Close the top of a slide-in drone battery and give it a latch worked by one thumb. Lithium polymer cells lie inside, so it must resist flame and users mustn't be able to open it.

Measure forward from the battery's tail and up from the case's rim, in mm. The case is 33 wide and 83.2 long, with 1.6 corner radii and 1.0 walls. In the craft, ribs pass 1.2 above the rim. The body's tail wall has its inner face 9.5 forward; it has an opening 12.8 wide with its top edge 4.05 up. The latch must catch behind that edge. A receiver hangs 2.65 up, from 49 forward onward.

The pack weighs about 87 g and must stay in during hard landings, yet let go at a comfortable press, below 10 N. Chance touches shouldn't release it. 100,000 a year.

I mould lid and latch as one piece in flame-retardant ABS. The plate is 1 mm thick, under the ribs. A lip reaches 1.2 mm into the case and locates the lid for ultrasonic welding, which closes it for good. A flat plate would spread the weld's energy over the whole rim and melt unevenly, so the underside carries a ridge that melts first: 0.5 mm wide and 0.25 mm high, with a 90 degree point, along the middle of the case's rim. It breaks off only where the latch's window opens the plate at the tail.

The latch is a tongue 19.5 mm long, 12 mm wide and 2 mm thick, thinning to 1.3 mm at the thumb. Its barb overlaps the opening's edge by 1 mm and stands 0.5 mm short of the wall. At 6 N on the tip the root sees 6 x 19.5 / 8 = 15 MPa.

Three 1 mm ribs brace the root on the thin plate. They start 43.6 mm from the tail, behind the receiver. I expect release at 5 to 6 N, but it depends on how far the plate gives, so it must be tested.

A 14 mm window under the tongue gives it room to bend and lets the core form its underside. But it leaves the case open above the cells, so a flame-retardant polycarbonate film, 18 mm wide, 28.5 mm long and 0.25 mm thick, is glued under the lid to shut it before welding. The film is a separate piece, which I ask of its designer in this size; the lip leaves a gap for it at the tail. Two guards flank the thumb end.

The model, in FreeCAD:

```python
"""Battery lid, where it lies in the craft: forward is -y, the battery's tail is at y = 63.6 and the case's rim at z = 38.85."""

import math
import FreeCAD as App
import Part
from FreeCAD import Vector

WALL = 1.1
LEAN_BAY = math.tan(math.radians(0.6))  # draft of the battery, its bay, ribs and bosses
BACK_PLAN = [(22.4, -14, 0), (19.4, 32, 200), (18.3, 53.5, 0), (0, 56, 90)]
LEAD_IN = (1.4, 0.7)  # length and height of the bevel at the bay's mouth; the one at the battery's nose is 0.1 lower
BAY_FLOOR = 18.8
PACK_X, PACK_Y, PACK_Z = 16.5, (-19.6, 63.6), (BAY_FLOOR + 0.05, 39.85)
PACK_WALL = 1.0
CELL_SIZE = (30, 68, 8.6)
CELL_Y = 21.3
MODULE_Y = 56.4
LATCH_W = 12
LATCH_T = 2
LATCH_TIP_T = 1.3
LATCH_Y = (42, 61.5)
LATCH_Z = 40.8
LATCH_BARB = 1.1
LATCH_RIB_X, LATCH_RIB_Y, LATCH_RIB_T = (-5, 0, 5), (20, 32), 1  # ribs brace its root on the lid: they rise from the first y to the second
LATCH_PLAY, THUMB_RIDGE, LATCH_WINDOW, GUARD_Y = 0.5, 0.3, 14, (55.8, 61.7)
LID_PATCH_SIZE = (18, 28.5, 0.25)  # the film that shuts the window from below, a separate piece
WELD_RIDGE = 0.25  # height of the ridge that melts; it is twice as wide, with a 90 degree point


def oblong(x0, x1, y0, y1, r=0):
    return x0, x1, y0, y1, r


def outline(plan, z, inset=0):
    """A closed wire around an oblong at height z, moved inward by inset."""
    x0, x1, y0, y1, r = plan
    x0, x1, y0, y1 = x0 + inset, x1 - inset, y0 + inset, y1 - inset
    if not r:
        return Part.makePolygon([Vector(x0, y0, z), Vector(x1, y0, z), Vector(x1, y1, z), Vector(x0, y1, z), Vector(x0, y0, z)])
    r = max(r - inset, 0.15)
    d = r * (1 - math.sqrt(0.5))
    bends = [
        (Vector(x0, y0 + r, z), Vector(x0 + d, y0 + d, z), Vector(x0 + r, y0, z)),
        (Vector(x1 - r, y0, z), Vector(x1 - d, y0 + d, z), Vector(x1, y0 + r, z)),
        (Vector(x1, y1 - r, z), Vector(x1 - d, y1 - d, z), Vector(x1 - r, y1, z)),
        (Vector(x0 + r, y1, z), Vector(x0 + d, y1 - d, z), Vector(x0, y1 - r, z)),
    ]
    edges = []
    for bend, following in zip(bends, bends[1:] + bends[:1]):
        edges.append(Part.Arc(*bend).toShape())
        edges.append(Part.LineSegment(bend[2], following[0]).toShape())
    return Part.Wire(edges)


def prism(plan, start, end, inset=0, lean=0):
    """The plan drawn from height start to end; it narrows toward the end by lean."""
    first = outline(plan, start, inset)
    if not lean:
        return Part.Face(first).extrude(Vector(0, 0, end - start))
    return Part.makeLoft([first, outline(plan, end, inset + lean * abs(end - start))], True, True)


def across(profile, x0=-60, x1=60):
    """A side profile (y, z) drawn along x."""
    points = [Vector(x0, y, z) for y, z in profile]
    return Part.Face(Part.makePolygon(points + points[:1])).extrude(Vector(x1 - x0, 0, 0))


def block(x0, x1, y0, y1, z0, z1):
    return Part.makeBox(x1 - x0, y1 - y0, z1 - z0, Vector(x0, y0, z0))


def pair(*solids):
    """Features of the +x side, and their mirror images."""
    return [*solids, *(s.mirror(Vector(0, 0, 0), Vector(1, 0, 0)) for s in solids)]


def nose_bevel(z, way):
    """The lead-in along the pack's lower (1) or upper (-1) front edge."""
    length, height = LEAD_IN
    slope = (height - 0.1) / length * way
    return across([(PACK_Y[0] - 1, z + slope * (length + 1)), (PACK_Y[0] + length + 1, z - slope), (PACK_Y[0] - 1, z - slope)])


def latch_catch():
    """Where the barb ends, just short of the inner face of the shell's tail."""
    (x, y, _), (_, tip, bow) = BACK_PLAN[-2:]
    slope = math.atan((tip - y) / x)
    return tip - bow * (1 / math.cos(slope) - 1) - WALL - LATCH_PLAY


def weld_ridge(rim):
    """The ridge that melts, along the middle of the case's rim: four straights, and a quarter turn at each corner."""
    turn = 1.6 - PACK_WALL / 2
    x, y0, y1 = PACK_X - 1.6, PACK_Y[0] + 1.6, PACK_Y[1] - 1.6

    def section(middle):
        return [(middle - WELD_RIDGE - 0.1, rim + 0.1), (middle, rim - WELD_RIDGE), (middle + WELD_RIDGE + 0.1, rim + 0.1)]  # its root lies 0.1 deep in the plate

    def side_face(y):
        points = [Vector(u, y, z) for u, z in section(x + turn)]
        return Part.Face(Part.makePolygon(points + points[:1]))

    corners = [side_face(y).revolve(Vector(x, y, 0), Vector(0, 0, way), 90) for y, way in ((y0, -1), (y1, 1))]
    side = side_face(y0).extrude(Vector(0, y1 - y0, 0))
    return [across(section(y0 - turn), -x, x), across(section(y1 + turn), -x, x), *pair(side, *corners)]


def make_battery_lid():
    rim = PACK_Z[1] - PACK_WALL
    (root, tip), top, catch = LATCH_Y, LATCH_Z + LATCH_T, latch_catch()
    tongue = [(root - LATCH_T - 0.1, rim + 0.5), (root, rim + 0.5), (root, LATCH_Z), (catch - 3, LATCH_Z), (tip, top - LATCH_TIP_T), (tip, top + THUMB_RIDGE), (tip - 1.2, top + THUMB_RIDGE), (tip - 1.6, top),
              (catch, top), (catch, top + LATCH_BARB), (catch - 0.5, top + LATCH_BARB), (catch - 4, top), (root - LATCH_T, top)]
    plan = oblong(-PACK_X, PACK_X, *PACK_Y, 1.6)
    plate = prism(plan, rim, PACK_Z[1], 0, 0.1)

    # locates it for welding
    lip = prism(plan, rim - 1.2, rim + 0.2, PACK_WALL + 0.08)
    lip = lip.cut(prism(plan, rim - 2, rim + 1, 2 * PACK_WALL + 0.2))
    lip = lip.cut(block(-20, 20, CELL_Y - CELL_SIZE[1] / 2 - 0.2, MODULE_Y + 2, 0, 50))
    lip = lip.cut(block(-LID_PATCH_SIZE[0] / 2 - 0.3, LID_PATCH_SIZE[0] / 2 + 0.3, MODULE_Y, 70, 0, 50))

    lid = plate.multiFuse([lip, *weld_ridge(rim)]).removeSplitter()  # drawn as moulded, before it melts

    # window under the latch, and the lead-in
    lid = lid.cut(block(-LATCH_WINDOW / 2, LATCH_WINDOW / 2, root, PACK_Y[1] + 1, rim - 2, 50))
    lid = lid.cut(nose_bevel(PACK_Z[1], -1))

    latch = across(tongue, -LATCH_W / 2, LATCH_W / 2)
    toe, knee = LATCH_RIB_Y
    brace = across([(toe, rim), (toe, PACK_Z[1]), (knee, top), (root, top), (root, rim)])
    ribs = [prism(oblong(x - LATCH_RIB_T / 2, x + LATCH_RIB_T / 2, toe - 1, root - LATCH_T / 2), rim + 0.5, top + 1, 0, LEAN_BAY).common(brace) for x in LATCH_RIB_X]
    guards = pair(prism(oblong(LATCH_WINDOW / 2, LATCH_WINDOW / 2 + 1.2, *GUARD_Y, 0.4), rim + 0.5, top, 0, LEAN_BAY))  # guard the latch against a chance touch
    return lid.multiFuse([latch, *ribs, *guards]).removeSplitter()


result = make_battery_lid()
Part.show(result)
```
